On a welding manipulator, a plastic drag chain brings three leads to the moving saddle. This arm holds the chain's moving end out beside the column. One per machine, 60 a year, indoors.

It starts from a steel shelf, 10 mm thick. Datum: the outer end of the shelf's straight front edge, at its top surface. The edge is 60 mm long and runs toward the chain. The chain's end link bolts to an upright face, 60 mm in front of that edge and looking away from the shelf. It takes two M6 screws, 307 and 363 mm along from the datum and 41 mm below the top.

From there the leads, up to 12 mm thick, lie side by side along the arm's top to the shelf. Chain and leads pull down with about 150 N.

The arm has to give an upright face for the chain and a level path for the leads. Rolled angle has both already, so S235 angle of 60 × 60 × 6 mm is sawn to 400 mm, with nothing to fold.

One leg hangs down and carries the end link. Its two M6 holes are tapped straight through the 6 mm wall, so no nuts are needed. The other leg lies level with the shelf's top and reaches back to its edge, where it is welded along 60 mm. It is wide enough for three leads side by side.

The chain pulls about 275 mm beyond the weld: 150 N × 275 mm = 41 N m. The angle's section modulus is about 5.3 cm³, so the stress in the angle is only 8 MPa. The weld is the weaker place, as it holds one leg only, a section of 60 × 6 mm. About the weld's middle the chain twists it with 150 N × 305 mm = 46 N m, which makes 68 MPa in shear. The chain also hangs 93 mm in front of the weld and bends it with 14 N m, which makes 39 MPa. Together that is √(39² + 3 × 68²) = 124 MPa, about half of S235's yield point of 235 MPa. This counts on the whole thickness, so the weld must go through the full 6 mm. The arm runs 37 mm past the outer screw, so the link's foot is backed over its full width.

The part in build123d (millimetres):

```python
"""Chain arm. X runs along it toward the brief's datum, Y down from its top, Z from the upright face back to the shelf.

The datum lies at (265, 0, 60).
"""

import math
from collections import namedtuple
from functools import cache
from build123d import *

UP = (0, 0, 1)
CUT = Mode.SUBTRACT
STANDING = (Align.CENTER, Align.CENTER, Align.MIN)
PITCH = {4: 0.7, 5: 0.8, 6: 1, 8: 1.25, 10: 1.5, 12: 1.75, 16: 2, 20: 1.5, 22: 1, 30: 2}
Holes = namedtuple("Holes", "kind d depth along points sink", defaults=[0])


def pair(half, middle=0):
    return middle - half, middle + half


SADDLE_Z = 1680
BOOM_V = -38
BOOM_H = 220
BOOM_Z = SADDLE_Z + BOOM_V
LINK_PITCH = 80
LINK_SCREWS = pair(28)
BEND_LINKS = 8
LOOP_W = LINK_PITCH / math.tan(math.pi / 2 / BEND_LINKS)
Loop = namedtuple("Loop", "name links straight")
LIFT_LOOP = Loop("lift link", 30, 15)
LIFT_LOOP_X = -70
LIFT_LOOP_Z = 2715
TRAY_T = 2


def loop_end(loop):
    """How far the middle of a loop's last link lies back from its first pin."""
    return (loop.links - 2 * loop.straight - BEND_LINKS + 0.5) * LINK_PITCH


SHELF_TOP = BOOM_Z + BOOM_H / 2 + TRAY_T + LOOP_W
ARM_X, ARM_LEG, ARM_T = (-135, 265), 60, 6


def frame(origin=(0, 0, 0), z=UP, x=None):
    return Plane(origin, x_dir=x, z_dir=z).location


def rods(d, length, along, *starts, mode=Mode.ADD):
    with Locations(*[frame(start, along) for start in starts or [(0, 0, 0)]]):
        Cylinder(d / 2, length, align=STANDING, mode=mode)


def drill(*rows):
    for row in rows:
        rods(row.d, row.depth, row.along, *row.points, mode=CUT)
        with Locations(*[frame(point, row.along) for point in row.points]):
            if row.sink:
                Cone(row.sink / 2, 0, row.sink / 2, align=STANDING, mode=CUT)
            if row.kind == "blind":
                core, deep = (row.d - PITCH[row.d]) / 2, row.depth + 3 * PITCH[row.d]
                Cylinder(core, deep, align=STANDING, mode=CUT)
                with Locations((0, 0, deep)):
                    Cone(core, 0, 0.6 * core, align=STANDING, mode=CUT)


CHAIN_ARM_HOLES = [Holes("tapped", 6, ARM_T, UP,
                         [(LIFT_LOOP_X + x, SHELF_TOP - LIFT_LOOP_Z - loop_end(LIFT_LOOP), 0) for x in LINK_SCREWS])]


@cache
def make_chain_arm():
    with BuildPart() as arm:
        with BuildSketch(Plane.YZ.offset(ARM_X[0])):
            Polygon((0, 0), (ARM_LEG, 0), (ARM_LEG, ARM_T), (ARM_T, ARM_T), (ARM_T, ARM_LEG), (0, ARM_LEG), align=None)
        extrude(amount=ARM_X[1] - ARM_X[0])
        drill(*CHAIN_ARM_HOLES)
    return arm.part


result = make_chain_arm()
```
